The pressure tube of a servo-hydraulic cylinder is clamped between two end blocks by four tie rods.

- Datum: the tube's axis and its lower end face.
- Piston: 63 mm nominal, 110 mm long, with PTFE seal and guide bands. It travels 320 mm at up to 410 mm/s and stops on the end blocks' spigots.
- Spigots: 63.95 mm in diameter and 20 mm long, one entering each end, sealed by an O-ring with a back-up ring.
- The tie rods are 12 mm thick, on a 74 mm square round the axis. They clamp the tube with 60 kN.
- Pressure: 125 bar supply, up to 181 bar by intensification, 240 bar proof.
- Mineral oil inside, hall air outside.
- Quantity: 60 a year.

Length follows from what goes inside: 320 + 110 + 2 × 20 = 470 mm. For the bore I take ready-honed S355 cylinder tube, 63 H8 inside and 75 mm outside. At 60 a year this saves honing in the shop. The tube is sawn, faced and bored only at its ends, and passes well inside the tie rods.

Each end is bored to 64 mm for 20 mm. The spigot seals therefore have a seat of their own, and the piston seal never runs on it. The wall there is 5.5 mm. At 181 bar the hoop stress is 18.1 × 64/(2 × 5.5) = 105 MPa, and at proof pressure 140 MPa, against a yield of 355.

A 3 mm long taper at each mouth leads the O-ring in. A 2 mm taper from 64 to 63 mm does the same for the piston seal.

CAD program (build123d, mm):

```python
"""Barrel. Of cylinder tube 63 H8 x 75, which is sold honed; its ends are bored for the spigots, and lead the piston's seal in."""

from build123d import *

EDGE = 1  # chamfers
BORE = 63
TUBE_D = 75
BARREL_L = 470
PLUG_SEAT = 64
PLUG_L = 20


def flat(points, plane=Plane.XY):
    """A sketch through the corners; a third number rounds that corner."""
    with BuildSketch(plane) as sketch:
        with BuildLine():
            Polyline(*[p[:2] for p in points], close=True)
        make_face()
        for p in points:
            if len(p) > 2:
                fillet(sketch.vertices().sort_by_distance((*p[:2], 0))[0], p[2])
    return sketch.sketch


def half_section(points):
    """The section of a turned piece about z, from (diameter, height) corners."""
    return flat([(d / 2, z) for d, z in points], Plane.XZ)


def tube_section(length, mouth):
    """mouth: the bore's corners at either end, from its face inward."""
    return [(TUBE_D - EDGE, 0), (TUBE_D, EDGE / 2), (TUBE_D, length - EDGE / 2), (TUBE_D - EDGE, length), *[(d, length - z) for d, z in mouth], *mouth[::-1]]


BARREL_MOUTH = [(PLUG_SEAT + 2 * EDGE, 0), (PLUG_SEAT, 3 * EDGE), (PLUG_SEAT, PLUG_L), (BORE, PLUG_L + 2 * EDGE)]

with BuildPart() as part:
    revolve(half_section(tube_section(BARREL_L, BARREL_MOUTH)), Axis.Z)

result = part.part
```
